A robot's ankle servo needs a seat that holds it off the leg's removable rear wall. Three identical pieces stack on each servo, between its flange and the wall. Datum: the servo's output axis, x up along its case, in mm.

- The case is 22.5 × 12, its middle at x = 5.25. It reaches 4 past the flange; only the output boss may enter the wall.
- The stack must hold the flange 4.5 from the wall.
- Two 2 × 8 tapping screws come through the 2.5 flange at x = −8.75 and 19.25, and hold in the stack. The wall has clearance holes for their points.
- The leg is 15 wide inside, and its lower edge is at x = −11.5.
- The stack is glued to the wall.
- A stalled ankle twists the servo with 0.16 N·m.
- The servo must unscrew for replacement.
- 300 a year, six per robot.

A 4.5 mm stack of three gives 1.5 mm a piece, so each is a ring of 1.5 mm card, laser-cut.

The screws cut their threads in the card. Past the flange each has 5.5 mm: 4.5 mm in the stack, and 1 mm of point in the wall's hole. The pilots are 1.5 mm for a 2 mm screw. With the screws 28 mm apart, the stalled servo puts 160 / 28 = 5.7 N on each, or 0.6 MPa over 2 × 4.5 mm of card.

The window is 22.7 × 12.2 mm. That is close enough for the servo's own case to line up the three plies while the glue sets, so they need no other locating feature.

Outside, the ring is 33.5 × 14.8 mm with 2 mm corners. It slides into the leg with 0.1 mm a side and ends level with its lower edge. The long sides are only 1.3 mm wide; the 5.4 mm ends hold the screws.

The model, in CadQuery:

```python
"""Servo frame."""

import cadquery as cq

T = 2.5  # panels
PLY = 1.5  # one piece of the stack
PLAY = 0.2  # in all, of the case in the window and of the ring across the leg
PILOT = 1.5
SERVO_L, SERVO_W, SERVO_NOSE = 22.5, 12, 6
SERVO_MID = SERVO_L / 2 - SERVO_NOSE
FLANGE_PITCH = 28
LEG_W = 20
FRAME_L = 33.5

panel = (
    cq.Workplane("XY", origin=(SERVO_MID, 0, 0))
    .rect(FRAME_L, LEG_W - 2 * T - PLAY)
    .extrude(PLY)
    .edges("|Z")
    .fillet(2)
)
window = (
    cq.Workplane("XY", origin=(SERVO_MID, 0, 0))
    .rect(SERVO_L + PLAY, SERVO_W + PLAY)
    .extrude(PLY)
)
pilots = (
    cq.Workplane("XY", origin=(SERVO_MID, 0, 0))
    .pushPoints([(-FLANGE_PITCH / 2, 0), (FLANGE_PITCH / 2, 0)])
    .circle(PILOT / 2)
    .extrude(PLY)
)

result = panel.cut(window).cut(pilots)
```
